Trim for the roof edge of a beach machine. The side wall's top is turned in to a flange 28 mm wide, whose face lies 2 mm below the solar panel's top. The flange's sawn-looking inner edge and the open notches at its two ends should disappear, and the roof should look level.

Along the edge, from the roof's rear corner: the flange runs from 20 to 573 mm, and the roof ends at 593 mm. The next trim begins right at the rear corner. The flange has holes for M5 screws at 53, 268 and 483 mm, 17 mm in from the wall's outer face. The solar panel's frame starts 55 mm in. There is no load but hands and washing brushes. It stands in sun and salt. 240 a year.

The roof has to come up by 2 mm, so a strip of 2 mm sheet does it, with a single bend for a lip outside the wall. DC01 folds easily and takes a smooth coat of powder, and nothing here asks for strength.

Its flat is 34 mm wide: from the wall's outer face to 6 mm past the flange's inner edge, which it hides. That still leaves 21 mm to the solar panel's frame. Lengthwise it runs from 1 to 588 mm, so it covers the notches at both ends of the flange from above, and keeps 1 mm clear of the next trim. From the side a flat strip wouldn't hide them: each would show as a slot 3 mm wide and 8 mm deep through the wall, from 17 to 20 mm and from 573 to 576 mm. So the strip's outer edge is folded down into a lip, which reaches 10 mm below the flange's face and 2 mm past the slots.

Beyond the slots the wall's top edge is square, and would foul the inside of a bend that sat tight on it. The bend has an inside radius of 2 mm and therefore starts at the wall's outer face. That leaves a gap of 2 mm behind the lip, open below for rinsing. The lip stands out 4 mm from the wall, less than the 5.5 mm heads of the screws lower down on it.

The screw holes are 5.5 mm and fall on the flat's centre line. The lip makes a left and a right strip, 120 a year of each, but one blank serves both: for the left side it is turned over before it is folded. The free corners of the flat and the lip have 3 mm radii for the hands. The strip is cut by laser, brushed to break its edges, folded and powder coated over a zinc-rich primer, which holds back the rust where salt gets through a scratch.

The part in FreeCAD (millimetres):

```python
"""Top strip of the right side; the left one is its mirror image. y runs forward along the edge, with the roof's rear corner at y = SHOULDER_Y; x = 0 is the line of the screws, and z = 0 the flange's face."""

import math

import FreeCAD as App
import Part
from FreeCAD import Vector

CLEAR = {3: 3.4, 4: 4.5, 5: 5.5, 6: 6.6, 8: 9, 10: 11, 12: 13.5}  # ISO 273 clearance holes
FLANGE_W = 28
STRIP_T = 2
SHOULDER_Y = 272
BROW_Y = 865
TOP_SCREWS = (325, 540, 755)
LIP_H = 10  # below the flange's face; the slots in the wall are 8 deep


def holes(points, d):
    return [Part.makeCylinder(d / 2, STRIP_T + 2, Vector(u, v, -1)) for u, v in points]


edge = (FLANGE_W + 6) / 2  # the wall's outer face, where the bend starts
lip = edge + STRIP_T  # the lip's inner face, clear of the wall's square top edge


def point(x, z):
    return Vector(x, BROW_Y - 5, z)


def bend(r):
    """Quarter arc of the bend, from the flat to the lip."""
    c = r * math.sqrt(0.5)
    return Part.Arc(point(edge, r - STRIP_T), point(edge + c, c - STRIP_T), point(edge + r, -STRIP_T)).toShape()


section = Part.Wire([
    Part.makeLine(point(-edge, 0), point(edge, 0)),
    bend(STRIP_T),
    Part.makeLine(point(lip, -STRIP_T), point(lip, -LIP_H)),
    Part.makeLine(point(lip, -LIP_H), point(lip + STRIP_T, -LIP_H)),
    Part.makeLine(point(lip + STRIP_T, -LIP_H), point(lip + STRIP_T, -STRIP_T)),
    bend(2 * STRIP_T),
    Part.makeLine(point(edge, STRIP_T), point(-edge, STRIP_T)),
    Part.makeLine(point(-edge, STRIP_T), point(-edge, 0)),
])
strip = Part.Face(section).extrude(Vector(0, -(BROW_Y - SHOULDER_Y - 6), 0))

corners = [
    e for e in strip.Edges
    if abs(e.Length - STRIP_T) < 1e-4
    and (abs(e.CenterOfMass.x + edge) < 1e-4 or abs(e.CenterOfMass.z + LIP_H) < 1e-4)
]
strip = strip.makeFillet(3, corners)  # free corners of the flat and the lip

strip = strip.cut(holes([(0, y) for y in TOP_SCREWS], CLEAR[5]))

result = strip
Part.show(result)
```
